Design the link from shoulder to elbow of a robot that carries 100 kg. Datum: the shoulder axis and the shoulder reducer's face.

- Shoulder: reducer output 290 mm across, fifteen M16 on 210 mm.
- Elbow: 1,150 mm up, with a reducer seat 85 mm further out; 310 mm spigot, sixteen M12 on 328 mm.
- Balancer: a rod eye, 50 mm wide, on a 40 mm pin 165 mm behind the axis and 135 mm out. It pulls up to 26 kN. Its can, 300 mm across, lies in the same plane, pivots 495 mm behind the axis and reaches 250 mm forward of that pivot, with screw heads 8 mm further.
- Stops: two rubber buffers on the robot's turning head, 40 mm across and centred 49 mm inward of the reducer's face, meet a dog on you. The rear one's face lies 170 mm behind the axis and 179 mm up, the front one's 215 mm ahead and 139 mm down. You carry two more on a second dog, 208 mm from the elbow axis, 64° below level to the rear and 45 mm out; they meet lugs on the elbow housing.

You lean 76° forward and 60° back. Your drive peaks at 11 kN m, and the one that swings the robot about its upright axis at 10 kN m. Forearm, wrist and load weigh 340 kg and hang about 0.3 m to one side of you. 400 a year.

The load hangs to one side, so the link is twisted as well as bent: 340 × 9.81 × 0.3 = 1.0 kN m. Swinging twists it far more: with the link upright, most of the swing drive's 10 kN m passes through it. A closed box resists both, and a cored casting in ductile iron makes one without seams.

The box is about 250 mm wide and 196 mm deep, with 12 mm walls and broad chamfers, and thins to 98 mm deep just below the elbow. Before the chamfers the section modulus there is 457,000 mm³, so even 11 kN m gives only 24 MPa. A twist of the full 10 kN m gives 10,000,000 / (2 × 240 × 86 × 12) = 20 MPa of shear. The size is there for stiffness.

The arm is not straight. Near the shoulder its back edge lies only about 30 mm behind the axis line, against 115 mm higher up. Kept at 115 mm all the way down, it would hit the balancer's can at 60° back.

The rear stop has to act before the arm reaches the can. The dog meets the rear buffer at about 61° back, where the arm's back edge still clears the can's rim by about 10 mm, and the buffer can give 7 mm before the can's rear end touches that edge, about 680 mm up. The drum passes the screw heads with 5 mm to spare. With its rear face 10 mm thinner, the dog would meet the buffer only near 65°; with its back edge 14 mm further back where it leaves the drum, about 200 mm up, the arm would touch the screw heads at about 61°.

The shoulder end is a hollow drum 410 mm across. A slot 62 mm wide lets the rod in, with ends rounded to 18 mm because the drum carries the twist past them. A cast wall behind the elbow reducer shuts in its grease. Two 62 mm holes support and clear the core.

The part in build123d (millimetres):

```python
"""Lower arm. The origin lies on the shoulder axis; x points back, y outward and z up to the elbow. The shoulder reducer's face is at y = 205."""

import math
from collections import namedtuple
from build123d import *

Holes = namedtuple("Holes", "axis a b points d kind through", defaults=("drill", False))
Reducer = namedtuple("Reducer", "name ratio d carrier spigot gap seat length body plate bore crank case_circle case_angles case_screw carrier_circle carrier_angles carrier_screw kg")


def polar(r, angle, centre=(0, 0)):
    return centre[0] + r * math.cos(math.radians(angle)), centre[1] + r * math.sin(math.radians(angle))


def evenly(count, first=None):
    return tuple((180 / count if first is None else first) + 360 * k / count for k in range(count))


def grouped(middles, count, step):
    return tuple(middle + step * (k - (count - 1) / 2) for middle in middles for k in range(count))


def circle(d, angles, centre=(0, 0)):
    return [polar(d / 2, angle, centre) for angle in angles]


def rectangle(u0, u1, v0, v1, r=0):
    return [(u0, v0, r), (u1, v0, r), (u1, v1, r), (u0, v1, r)]


def both_sides(half):
    return half + [(u, -v, *r) for u, v, *r in reversed(half)]


def swung(corners, angle, centre=(0, 0)):
    return [(*polar(v, angle + 90, polar(u, angle, centre)), *r) for u, v, *r in corners]


def spot(axis, level, u=0, v=0):
    return Vector({"x": (level, u, v), "y": (u, level, v), "z": (u, v, level)}[axis])


PITCH = {3: 0.5, 4: 0.7, 5: 0.8, 6: 1, 8: 1.25, 10: 1.5, 12: 1.75, 16: 2, 20: 2.5, 24: 3}  # ISO 261, coarse
CLEAR = {3: 3.4, 4: 4.5, 5: 5.5, 6: 6.6, 8: 9, 10: 11, 12: 13.5, 16: 17.5, 20: 22}  # ISO 273, medium
LEAD_IN = 0.5
SPOT_FACE = 2
PILOT_PLAY = 0.08
RING_LEAD_IN = 1
RING_SLOPE = 30
DOWEL_TRAVEL = 1
LOWER_ARM = 1150
BALANCER_Y = 340
CRANK = 165
SHOULDER_REDUCER = Reducer("cycloidal reducer 4400 N m", 185, 380, 290, 320, 15, 110, 122, 92, 34, 44, 72, 352, evenly(24), 12, 210, grouped((0, 120, 240), 5, 16), 16, 66)
ELBOW_REDUCER = Reducer("cycloidal reducer 3700 N m", 185, 352, 296, 310, 12, 91, 103, 100, 34, 44, 72, 328, evenly(16), 12, 150, grouped((0, 120, 240), 5, 21), 12, 50)
SHOULDER_SEAT = 95
STOP_Y = 156
EYE_W = 50
EYE_NEEDLES = (40, 47, 18)
ARM_NEAR, ARM_FAR, ARM_WALL, HUB_D, HUB_NEAR, HUB_FAR, HUB_FLOOR, HUB_OPENING = 200, 396, 12, 410, 196, 400, 238, 254
SLOT_W = EYE_W + 12  # as cast: the rod's bush places the eye, which floats along its pin
SLOT_R = 18  # the slot's ends are rounded, as the hub's drum carries the arm's twist past them
HUB_SEAT = SHOULDER_SEAT + SHOULDER_REDUCER.seat
ELBOW_CARRIER_Y, ELBOW_D, ELBOW_CLOCK = 199, 372, 60
ELBOW_SEAT, TOP_FLOOR, TOP_RECESS = ELBOW_CARRIER_Y + ELBOW_REDUCER.seat, 325, 352
ELBOW_DOG_ANGLE = -64
ELBOW_DOG_R = (188, 228)
ELBOW_DOG_HALF = 22
ELBOW_STOP_Y = 250
ELBOW_STOP_W = 44
ELBOW_BUFFER_HOLE = Holes("z", ELBOW_DOG_HALF, -ELBOW_DOG_HALF, [(sum(ELBOW_DOG_R) / 2, ELBOW_STOP_Y)], 8, "tap", True)
ELBOW_DOG = Pos(Z=LOWER_ARM) * Rot(Y=-ELBOW_DOG_ANGLE)
ARM_ROWS = [(40, -195, 110, ARM_NEAR, ARM_FAR, 22, 22), (150, -229, 60, ARM_NEAR, ARM_FAR, 30, 22), (240, -229, 29, ARM_NEAR, ARM_FAR, 50, 22), (345, -227, 31, ARM_NEAR, ARM_FAR, 64, 48),
            (785, -135, 115, ARM_NEAR, ARM_FAR, 48, 44), (930, -132, 120, 298, ARM_FAR, 34, 30), (1000, -138, 132, 298, ARM_FAR, 24, 22), (1090, -171, 171, 298, ARM_FAR, 14, 14)]
ARM_DOG = [(-143, 289, 4), (-65, 258, 4), (-89, 209, 4), (-164, 170, 4), (-197, 193, 4)]  # it meets the rear buffer at 61 degrees, before the arm reaches the balancer's can
CORE_HOLE_AT, CORE_HOLE_D, CORE_BOSS = (-3, 700), 62, 8
HUB_HOLES = Holes("y", HUB_SEAT, HUB_FLOOR, circle(SHOULDER_REDUCER.carrier_circle, [180 + a for a in SHOULDER_REDUCER.carrier_angles]), CLEAR[16], "drill", True)
ELBOW_CASE_HOLES = Holes("y", ELBOW_SEAT, TOP_FLOOR, circle(ELBOW_REDUCER.case_circle, [ELBOW_CLOCK + a for a in ELBOW_REDUCER.case_angles], (0, LOWER_ARM)), CLEAR[12], "drill", True)
ROD_PIN_L = 115
HUB_COVER_HOLES = Holes("y", HUB_FAR, HUB_FAR - 16, circle(300, evenly(6)), 6, "tap", True)
ARM_CLIP_HOLES = Holes("y", ARM_FAR, ARM_FAR - ARM_WALL, [(-52, 250), (6, 560), (62, 880)], 6, "tap", True)
TOP_ROOM_D, TOP_ROOM_Y = 296, TOP_FLOOR + SPOT_FACE  # a cast wall shuts the elbow reducer's grease room
ELBOW_GREASE = Holes("y", TOP_ROOM_Y + ARM_WALL, TOP_ROOM_Y, circle(240, (90, 270), (0, LOWER_ARM)), 6, "tap", True)


def across(axis, level):
    return {"x": Plane.YZ.offset(level), "y": Plane.XZ.offset(-level), "z": Plane.XY.offset(level)}[axis]


def figure(corners):
    with BuildSketch() as sketch:
        with BuildLine():
            Polyline(*[corner[:2] for corner in corners], close=True)
        make_face()
        for u, v, *radius in corners:
            if any(radius):
                fillet(sketch.vertices().sort_by_distance((u, v, 0))[0], radius[0])
    return sketch.sketch


def prism(axis, a, b, corners, draft=0, edge=0, mode=Mode.ADD, first_edge=0):
    """A figure extruded from level a to level b, narrowing by its draft, with its edges at b and at a rounded."""
    way = spot(axis, math.copysign(1, b - a))
    solid = extrude(across(axis, a) * figure(corners), abs(b - a), dir=way, mode=Mode.PRIVATE).solid()
    if draft:
        solid = solid.draft([face for face in solid.faces() if abs(face.normal_at().dot(way)) < 0.01], Plane(spot(axis, a), z_dir=way), draft)
    for end, radius in ((-1, edge), (0, first_edge)):
        if radius:
            solid = solid.fillet(radius, solid.faces().sort_by(Axis((0, 0, 0), way))[end].edges())
    add(solid, mode=mode)


def turned(profile, axis="z", at=(0, 0), mode=Mode.ADD):
    """A profile of (radius, level) revolved about the axis through at."""
    origin, way = spot(axis, 0, *at), spot(axis, 1)
    outward = spot(axis, 0, *polar(1, 93))
    revolve(Plane(origin, x_dir=outward, z_dir=outward.cross(way)) * figure(profile), Axis(origin, way), mode=mode)


def boss(axis, a, b, d, at=(0, 0), edge=0, mode=Mode.ADD):
    turned([(0, a), (d / 2, a), (d / 2, b, edge), (0, b)], axis, at, mode)


def bore(axis, a, b, d, at=(0, 0), lead_in=0):
    """A round seat from its mouth at a to its floor at b."""
    mouth = [(d / 2 + lead_in, a), (d / 2, a + math.copysign(lead_in, b - a))] if lead_in else [(d / 2, a)]
    turned([(0, a), *mouth, (d / 2, b), (0, b)], axis, at, Mode.SUBTRACT)


def ring_bore(axis, a, b, d, at=(0, 0)):
    """A round seat that an O-ring enters."""
    throat = a + math.copysign(RING_LEAD_IN / math.tan(math.radians(RING_SLOPE)), b - a)
    turned([(0, a), (d / 2 + RING_LEAD_IN, a), (d / 2, throat), (d / 2, b), (0, b)], axis, at, Mode.SUBTRACT)


def pilot_hole(holes):
    """Diameter and depth of the drill that goes ahead of a tap or reamer."""
    depth = abs(holes.b - holes.a)
    if holes.kind == "tap":
        return holes.d - PITCH[holes.d], depth + 2.5 * PITCH[holes.d]
    return holes.d - 0.25, depth + 2


def drill(*patterns, frame=Location()):
    for holes in patterns:
        way = spot(holes.axis, math.copysign(1, holes.b - holes.a))
        if holes.kind == "slot":
            ends = [spot(holes.axis, holes.a, *p) for p in holes.points]
            with BuildSketch(Plane((ends[0] + ends[1]) / 2, x_dir=ends[1] - ends[0], z_dir=way), mode=Mode.PRIVATE) as slot:
                SlotCenterToCenter(2 * DOWEL_TRAVEL, holes.d)
            extrude(slot.sketch, abs(holes.b - holes.a), way, mode=Mode.SUBTRACT)
            continue
        steps = [(holes.d, abs(holes.b - holes.a))]
        if holes.kind in ("tap", "ream") and not holes.through:
            steps.append(pilot_hole(holes))
        for d, depth in steps:
            add([frame * Solid.make_cylinder(d / 2, depth, Plane(spot(holes.axis, holes.a, *p), z_dir=way)) for p in holes.points], mode=Mode.SUBTRACT)


def sunk(holes, d, depth):
    """Counterbores of that depth above these holes."""
    return Holes(holes.axis, holes.a - math.copysign(depth, holes.b - holes.a), holes.a, holes.points, d, "flat")


def spot_faces(holes, d):
    """Seats for the screw heads at the far end of these holes."""
    return sunk(holes._replace(a=holes.b, b=holes.a), d, SPOT_FACE)


def arm_section(z, wall):
    """The arm's outline at a height; each size is the mean over a stretch, which rounds the bends between the rows."""
    def sizes(level):
        low, high = next((pair for pair in zip(ARM_ROWS, ARM_ROWS[1:]) if level <= pair[1][0]), ARM_ROWS[-2:])
        return [a + (b - a) * (level - low[0]) / (high[0] - low[0]) for a, b in zip(low, high)]

    _, front, back, near, far, front_chamfer, back_chamfer = (sum(size) / len(size) for size in zip(*(sizes(z + dz) for dz in range(-30, 31, 5))))
    x0, x1, y0, y1, a, b, r = front + wall, back - wall, near + wall, far - wall, front_chamfer - wall / 2, back_chamfer - wall / 2, 18
    return across("z", z) * figure([(x0 + a, y0, r), (x1 - b, y0, r), (x1, y0 + b, r), (x1, y1 - b, r), (x1 - b, y1, r), (x0 + a, y1, r), (x0, y1 - a, r), (x0, y0 + a, r)])


def arm_beam(low, high, wall=0):
    return Solid.make_loft([arm_section(z, wall).wire() for z in range(low, high + 1, 30)])


def lower_arm_casting(stock=0):
    top, (x, z) = (0, LOWER_ARM), CORE_HOLE_AT
    with BuildPart() as arm:
        add(arm_beam(ARM_ROWS[0][0], ARM_ROWS[-1][0]))
        turned([(0, HUB_NEAR), (HUB_D / 2 - 2, HUB_NEAR, 3), (HUB_D / 2, 300), (HUB_D / 2 - 2, HUB_FAR + stock), (0, HUB_FAR + stock)], "y")
        turned([(0, ELBOW_SEAT - stock), (ELBOW_D / 2, ELBOW_SEAT - stock), (ELBOW_D / 2 + 1, 340, 900), (ELBOW_D / 2, HUB_FAR, 5), (0, HUB_FAR)], "y", top)
        prism("y", ARM_NEAR + 50, STOP_Y - 14, ARM_DOG, edge=3)
        loft([across("y", y) * figure(corners) for y, corners in ((ARM_NEAR + 30, [(-196, 352), (-62, 268), (-110, 230), (-205, 215)]), (STOP_Y, [(-146, 287), (-80, 261), (-110, 235), (-186, 205)]))], ruled=True)
        prism("y", ARM_NEAR + 30, STOP_Y + 27, rectangle(-15, 15, 220, 240, 3))  # carries the zero mark
        prism("x", -220, -236, rectangle(265, 335, 205, 250, 8), draft=15)
        prism("y", ARM_NEAR + 10, ARM_NEAR - CORE_BOSS, [(x - 52, z - 45, 38), (x + 35, z - 45, 38), (x + 58, 790, 8), (x - 20, 790, 8)], draft=15, edge=2)
        boss("y", ARM_FAR - 4, ARM_FAR + CORE_BOSS, 84, CORE_HOLE_AT, 3)
        prism("x", -82, 62, [(ARM_NEAR + 8, 730), (ARM_NEAR + 1, 730), (ARM_NEAR - 3, 794, 2), (ARM_NEAR + 44, 842), (ARM_NEAR + 44, 830)])  # the crease under the elbow
        prism("y", ARM_FAR - 30, ELBOW_STOP_Y - ELBOW_STOP_W / 2, swung(rectangle(*ELBOW_DOG_R, -ELBOW_DOG_HALF, ELBOW_DOG_HALF, 3), ELBOW_DOG_ANGLE, top), edge=2)
        # hollow from the shoulder hub to the elbow
        add(arm_beam(160, 940, ARM_WALL), mode=Mode.SUBTRACT)
        turned([(0, HUB_FLOOR + SPOT_FACE), (HUB_D / 2 - 17, HUB_FLOOR + SPOT_FACE, 10), (HUB_D / 2 - 17, HUB_COVER_HOLES.b - 2, 10), (HUB_OPENING / 2, HUB_COVER_HOLES.b - 2), (HUB_OPENING / 2, HUB_FAR + 5), (0, HUB_FAR + 5)], "y", mode=Mode.SUBTRACT)
        prism("y", ARM_NEAR + 24, ARM_FAR - 24, [(-210, 175, 4), (-132, 175, 4), (-196, 72, 6)], mode=Mode.SUBTRACT)
        prism("y", ARM_NEAR + 40, STOP_Y + 8, [(-134, 262, 8), (-104, 250, 8), (-114, 228, 8), (-172, 194, 6)], mode=Mode.SUBTRACT)
        prism("y", HUB_FAR - ROD_PIN_L - 12, HUB_FAR - 5, both_sides([(CRANK - 37, 24, 20), (178, 74), (196, 20)]))
        prism("z", -200, 200, rectangle(CRANK - 47, 250, BALANCER_Y - SLOT_W / 2, BALANCER_Y + SLOT_W / 2, SLOT_R), mode=Mode.SUBTRACT)
        bore("y", HUB_NEAR, HUB_SEAT - stock, SHOULDER_REDUCER.carrier + PILOT_PLAY - 2 * stock, lead_in=LEAD_IN)
        bore("y", ARM_FAR + 5, TOP_FLOOR + SPOT_FACE, TOP_RECESS, top)
        turned([(0, TOP_ROOM_Y), (TOP_ROOM_D / 2 + 4, TOP_ROOM_Y), (TOP_ROOM_D / 2 - 6, ELBOW_GREASE.a, 8), (0, ELBOW_GREASE.a)], "y", top)
        turned([(0, ELBOW_SEAT), (TOP_ROOM_D / 2, ELBOW_SEAT), (TOP_ROOM_D / 2, TOP_ROOM_Y, 20), (0, TOP_ROOM_Y)], "y", top, Mode.SUBTRACT)
        ring_bore("y", ELBOW_SEAT - stock, ELBOW_SEAT + 14, ELBOW_REDUCER.spigot + PILOT_PLAY - 2 * stock, top)
        bore("y", ARM_NEAR - 20, ARM_FAR + 20, CORE_HOLE_D, CORE_HOLE_AT)
        bore("y", HUB_FAR + 5, HUB_FAR - ROD_PIN_L - 15, EYE_NEEDLES[0] - 4, (CRANK, 0))
    return arm.part


with BuildPart() as arm:
    add(lower_arm_casting())
    bore("y", HUB_FAR, HUB_FAR - ROD_PIN_L - 0.5, EYE_NEEDLES[0], (CRANK, 0), LEAD_IN)
    drill(HUB_HOLES, spot_faces(HUB_HOLES, 26), ELBOW_CASE_HOLES, spot_faces(ELBOW_CASE_HOLES, 20), HUB_COVER_HOLES._replace(b=HUB_COVER_HOLES.b - 2), ARM_CLIP_HOLES, ELBOW_GREASE)
    drill(ELBOW_BUFFER_HOLE, frame=ELBOW_DOG)

result = arm.part
```
